A servo needs 10,000 of these wheels a year for its third reduction, 32:9. Each is driven with 65 N by a hardened 9-tooth pinion of module 0.3, profile shift +0.5, at 6.15 mm centre distance, and hands 284 mN m to a coaxial steel pinion with 9 shortened teeth, 3.8 mm across and 3.0 mm at the root. Taking the bush above as datum, the driving teeth reach from 0.05 to 2.55 mm below it and the output gear's upper face lies 2.25 mm below. The output shaft stands 8.0 mm away. At assembly the wheel must drop past that shaft's 5.995 mm journal and past a collar flat 2.9 mm from its axis. The train is greased.

Two things set this wheel: a hard-pressed tooth and a tight way in. The teeth carry 65 / (1.8 × 0.3) = 120 MPa before the form factor, against a hardened pinion. The wheel is therefore case-hardened steel as well, turned from bar and hobbed.

The face is 1.8 mm wide, which leaves 0.4 mm above the output gear. It has 32 teeth with a profile shift of −0.5, which keeps the 6.15 mm centre distance.

The addendum is shortened to 0.9 module, for a tip diameter of 9.84 mm. The wheel then passes the shaft's journal with 0.08 mm to spare, where a full addendum would leave 0.05 mm, and clears the collar's flat by 0.18 mm.

The hole is broached to fit the coaxial pinion's shortened teeth with 0.012 mm of grip. The 284 mN m passes through tooth flanks and doesn't rely on friction.

CAD program (build123d, mm):

```python
"""Third wheel. z = 0 is its upper face, 0.05 mm below the bush, and +z points down, toward the output gear."""

from collections import namedtuple
from math import acos, cos, pi, radians, sin, tan
from build123d import *

Gear = namedtuple("Gear", "module teeth shift addendum backlash")
PRESSURE_ANGLE = 20
WHEEL_3 = Gear(0.3, 32, -0.5, 0.9, 0.012)
PINION_3 = Gear(0.4, 9, 0.5, 0.85, 0.012)
BREAK = 0.1
WHEEL_3_WIDTH = 1.8
STUB_DEPTH, STUB_PRESS, STUB_ROOT_ROOM = 2, 0.012, 0.05  # a stub is 2 modules over its root diameter
UP = (Align.CENTER, Align.CENTER, Align.MIN)


def polar(r, angle):
    return r * cos(angle), r * sin(angle)


def tip_d(gear):
    return gear.module * (gear.teeth + 2 * (gear.addendum + gear.shift))


def root_d(gear):
    return gear.module * (gear.teeth + 2 * (gear.shift - 1.25))


def stub_d(gear):
    return root_d(gear) + STUB_DEPTH * gear.module


def tooth_gaps(gear):
    """The spaces between involute teeth; one tooth points along +x."""
    angle, pitch_d = radians(PRESSURE_ANGLE), gear.module * gear.teeth
    base, root, tip = pitch_d / 2 * cos(angle), root_d(gear) / 2, tip_d(gear) / 2 + 0.02
    thickness = gear.module * (pi / 2 + 2 * gear.shift * tan(angle)) - gear.backlash

    def half_gap(r):
        roll = acos(min(base / r, 1))
        return pi / gear.teeth - thickness / pitch_d - (tan(angle) - angle) + (tan(roll) - roll)

    foot = max(base, root)
    radii = [foot + (tip - foot) * k / 4 for k in range(5)]
    with BuildSketch() as gap:
        with BuildLine():
            for side in (-1, 1):
                flank = Spline([polar(r, side * half_gap(r)) for r in radii])
                Line(flank @ 1, (tip + gear.module, 0))
                if foot > root:
                    Line(polar(root, side * half_gap(foot)), flank @ 0)
            ThreePointArc(polar(root, -half_gap(foot)), (root, 0), polar(root, half_gap(foot)))
        make_face()
    with BuildSketch() as gaps:
        with PolarLocations(0, gear.teeth, 180 / gear.teeth):
            add(gap.sketch)
    return gaps.sketch


def stub_socket(pinion):
    """The toothed hole of a wheel, which grips the shortened teeth of its pinion's stub."""
    with BuildSketch() as socket:
        Circle((stub_d(pinion) - STUB_PRESS) / 2)
        add(tooth_gaps(pinion._replace(backlash=0)), mode=Mode.SUBTRACT)
        Circle((root_d(pinion) + STUB_ROOT_ROOM) / 2)
    return socket.sketch


gear = WHEEL_3
width = WHEEL_3_WIDTH
mate = PINION_3

with BuildPart() as part:
    Cylinder(tip_d(gear) / 2, width, align=UP)
    chamfer(part.edges().filter_by(GeomType.CIRCLE), BREAK)
    extrude(tooth_gaps(gear), width, dir=(0, 0, 1), mode=Mode.SUBTRACT)
    extrude(stub_socket(mate), width, dir=(0, 0, 1), mode=Mode.SUBTRACT)

result = part.part
```
